On each side of a toy robot's ball-shaped helmet, 50 mm across, there is a round hole that wants a coloured ear. The helmet is split front to back through the middle of both holes, and the ear is laid in before it is closed.

Measure along the ear's axis from the helmet's centre. The hole is 19.6 mm across. Behind it runs a groove 23.2 mm across, from 19.55 to 20.9 mm. The groove's inner side is a ledge that reaches in to 15.4 mm diameter. The helmet has a raised ring round the hole, whose edge ends at 23.3 mm. The ear may not stand out beyond the 25 mm radius of the ball.

A child may press on it with 50 N and will try to pick it out. Two per robot, so 200,000 a year.

The split helmet can hold the ear without screw or glue, so the disc gets a flange 22 mm across and 1.2 mm thick that is caught in the groove. It cannot be picked out, and a push goes through the side wall straight on to the ledge.

The visible part is 19.4 mm across, 0.1 mm clear all round. Its edge ends at 23.0 mm, 0.3 mm below the helmet's ring, which leaves nothing for a fingernail. Level with the ring, the edge would lie 25.2 mm from the helmet's centre, 0.2 mm outside the ball; at 23.0 mm it lies 24.9 mm from the centre. From there the face domes to 25 mm, the ball's own radius.

ABS is injection moulded in the ear's colour, so there is no paint to wear off. The disc is hollow from behind with walls of 1.5 to 2.0 mm, to keep sink marks off the dome. The gate sits on the flange's edge, where the 0.6 mm gap in the groove hides its mark.

The model, in CadQuery:

```python
"""Ear disc. Z runs outward along the ear's axis, from the flange's inner face, which lies 19.6 mm from the helmet's centre."""

import math

import cadquery as cq

HELMET_R = 25
EAR_R, EAR_FLANGE_R, EAR_SEAT, EAR_RIM = 9.7, 11, 19.6, 23  # the rim lies 0.3 below the helmet's ring, to stay inside the ball

rim, crown, flange, wall = EAR_RIM - EAR_SEAT, HELMET_R - EAR_SEAT, 1.2, 1.5

# the dome is level at the crown, so its centre lies on the axis
rim_r = EAR_R - 0.05
dome_r = (rim_r**2 + (crown - rim) ** 2) / (2 * (crown - rim))
half = math.asin(rim_r / dome_r) / 2
dome_mid = (dome_r * math.sin(half), crown - dome_r * (1 - math.cos(half)))

result = (
    cq.Workplane("XZ")
    .moveTo(0, crown - wall)
    .lineTo(EAR_R - wall - 0.1, rim - wall + 0.3)
    .lineTo(EAR_R - wall, 0)
    .lineTo(EAR_FLANGE_R, 0)
    .lineTo(EAR_FLANGE_R, flange)
    .lineTo(EAR_R, flange)
    .lineTo(rim_r, rim)
    .threePointArc(dome_mid, (0, crown))
    .close()
    .revolve(360, (0, 0, 0), (0, 1, 0))
)
```
